Wheels on this toy's axles need something that keeps them at the right distance and stops the axle from wandering sideways. Zero is the outer face of the beam in which the rear axle turns. That face has a 4.9 mm hole with a 6.2 mm counterbore. The rear wheel's hub begins at 8.1 mm, and one piece fills that gap. At the front, two in a row fill 16.1 mm between a pulley and the hub.

The axle is an acetal cross, 4.78 mm over its arms, which are 1.85 mm wide. The piece turns with it and must stay put in play, but slide along at about 25 N when a child pushes. Keep within 4 mm of the axle's centre, since other pieces may sit one 8 mm pitch away. Six per toy: 300,000 a year.

A plain collar that grips the axle does both jobs. At 7.8 mm long it leaves 0.3 mm of float in the 8.1 mm gap, and two leave 0.5 mm in 16.1 mm. Its end flanges are 7.4 mm across: wider than the 6.2 mm counterbore, so they can't sink in, and inside the 4 mm limit. Between them the waist is 6.8 mm.

A hole that was tight all over would vary too much from one moulding to the next. This one clears the axle by 0.04 mm a side and touches it only with four ribs, 0.4 mm wide and 4 mm long, set 0.02 mm tight on the diameter. An error of 0.01 mm still changes the grip by about half, so the moulds of bush and axle must hold about 0.01 mm there. Both mouths are countersunk to lead the axle in.

ABS is stiff enough to keep that grip. A split cavity frees the waist, and two slides form the hole. The cross is turned 45 degrees from the gate, so the weld line falls in the thick wall between two arms.

The part in CadQuery (millimetres):

```python
"""Bush. Z runs along the axle; z = 0 is the bush's middle, about 4 mm out from the beam's face at the rear."""

import cadquery as cq

BEAM_T = 7.8
AXLE_D, AXLE_ARM, AXLE_EDGE = 4.78, 1.85, 0.3
CROSS_PLAY, CROSS_MOUTH, CROSS_LEAD = 0.04, 5.2, 0.5
CROSS_D = AXLE_D + 2 * CROSS_PLAY
RIB_W = 0.4
CROSS_RIB_L = 4
BUSH_D, BUSH_WAIST_D, BUSH_FLANGE = 7.4, 6.8, 1.2
BUSH_TURN = 45  # of the cross from the gate, so that the weld line falls in the thick wall between two arms
GRIP = 0.02
SIDES = (-1, 1)


def cross(across, arm, edge, length):
    """Section of a cross axle or of its hole, extruded to a length about z = 0."""
    return (
        cq.Workplane()
        .box(across + 1, arm, length)
        .union(cq.Workplane().box(arm, across + 1, length))
        .intersect(cq.Workplane().cylinder(length, across / 2))
        .edges("|Z")
        .filter(lambda corner: min(abs(corner.Center().x), abs(corner.Center().y)) > edge)
        .fillet(edge)
    )


def ribs(diameter, length):
    """Four ribs that pinch a peg of this diameter, centred on z = 0; one lies on +Y."""
    return (
        cq.Workplane()
        .box(2 * diameter, RIB_W, length)
        .union(cq.Workplane().box(RIB_W, 2 * diameter, length))
        .cut(cq.Workplane().cylinder(length + 1, (diameter - GRIP) / 2))
    )


def cross_hole(length):
    """Centred on z = 0, countersunk at both mouths. The flanks are clear; a short rib bears on the tip of each arm, so that it slides at about 25 N."""
    hole = cross(CROSS_D, AXLE_ARM + 2 * CROSS_PLAY, AXLE_EDGE, length).cut(ribs(AXLE_D, CROSS_RIB_L))
    for side in SIDES:
        mouth = cq.Solid.makeCone(
            CROSS_MOUTH / 2,
            CROSS_MOUTH / 2 - CROSS_LEAD,
            CROSS_LEAD,
            cq.Vector(0, 0, side * length / 2),
            cq.Vector(0, 0, -side),
        )
        hole = hole.union(cq.Workplane(obj=mouth))
    return hole


flanges = (
    cq.Workplane()
    .pushPoints([(0, 0, side * (BEAM_T - BUSH_FLANGE) / 2) for side in SIDES])
    .cylinder(BUSH_FLANGE, BUSH_D / 2)
)

result = (
    cq.Workplane()
    .cylinder(BEAM_T, BUSH_WAIST_D / 2)
    .union(flanges)
    .cut(cross_hole(BEAM_T).rotate((0, 0, 0), (0, 0, 1), BUSH_TURN))
)
```
